- Presses on the work at the end of a clamp screw. It must stay still while the screw turns and follow slopes of 10°.
- Datum: centre of the screw's ball, heights upwards.
- Screw end: steel ball 11.7 mm across, on an 8.5 mm neck that starts to widen at +10.5. It pushes down with 5,000 N.
- A spring ring of 1.5 mm wire, 14.2 outside and 11.2 inside, keeps the pad on. It sits at +2.05 and must be able to open over the ball.
- Above: a steel boss with an 18 mm countersink. The pad's top runs against it when the screw is fully raised.
- Room: 45 mm across, 12 mm below the datum.
- Hot work, spatter, some grease. 10,000 a year.

The ball pushes straight onto the floor of a 12 mm socket, 3.6 thick, so the ring carries none of the clamping force. The sole is 38 across. Its flat part, about 36, spreads 5,000 N to 4.9 MPa on the work.

I cold form the pad from C10C, a soft steel that flows well. The socket only widens upwards, to 13.7 at the lip and 14.5 at the mouth, so the punch withdraws. The disc thickens from 2.8 at the rim to 4.5 at the hub, and the corners are rounded.

The ring's groove is the one undercut and is turned afterwards. It is 14.4 across and 1.7 wide, so the ring can open only to 11.4 in it and the ball can't pass. The 21 mm hub keeps a 3.3 mm wall behind it.

The pad is 16.5 high and tilts 17° each way on the ball. The hub's R3 shoulder centres itself in the countersink at the upper stop. That stop sets the groove's size: the screw pulls the ball up against the ring, and a groove 15 across would let the ring open to 12 and the 11.7 ball out, so the pad would drop off. As the ring can't open over the ball in the narrower groove, it goes over the ball first and is pressed down into the groove round the neck.

The part in build123d (millimetres):

```python
"""Pad. Heights count from its sole; the brief's datum, the centre of the ball, is at 9.45."""

from build123d import *

EDGE = 0.5  # half the height of the slope between socket and lip
PAD_D, PAD_H, PAD_RIM, PAD_DISC, PAD_R = 38, 16.5, 2.8, 4.5, 1
HUB_D, HUB_R = 21, 3
SOCKET_D, SOCKET_FLOOR, LIP_D, MOUTH_D, MOUTH_L = 12, 3.6, 13.7, 14.5, 2.5
RING_H = 11.5
GROOVE_D, GROOVE_W = 14.4, 1.7  # stops the ring at 11.4 inside, so that it holds the 11.7 ball


def pad_section():
    """Half the pad's section as it is cold formed."""
    centre = SOCKET_FLOOR + SOCKET_D / 2
    with BuildSketch() as half:
        Polygon((0, 0), (PAD_D / 2, 0), (PAD_D / 2, PAD_RIM), (HUB_D / 2, PAD_DISC), (HUB_D / 2, PAD_H), (MOUTH_D / 2, PAD_H),
                (LIP_D / 2, PAD_H - MOUTH_L), (LIP_D / 2, RING_H + EDGE), (SOCKET_D / 2, RING_H - EDGE), (SOCKET_D / 2, centre), (0, centre), align=None)
        fillet(half.vertices().sort_by_distance((HUB_D / 2, PAD_H))[0], HUB_R)
        fillet([v for v in half.vertices() if v.X > 1 and v.Y < PAD_DISC + 1], PAD_R)
        with Locations((0, centre)):
            Circle(SOCKET_D / 2, mode=Mode.SUBTRACT)
    return half.sketch


with BuildPart() as pad:
    revolve(Plane.XZ * pad_section(), Axis.Z)
    with Locations((0, 0, RING_H)):
        Cylinder(GROOVE_D / 2, GROOVE_W, mode=Mode.SUBTRACT)

result = pad.part
```
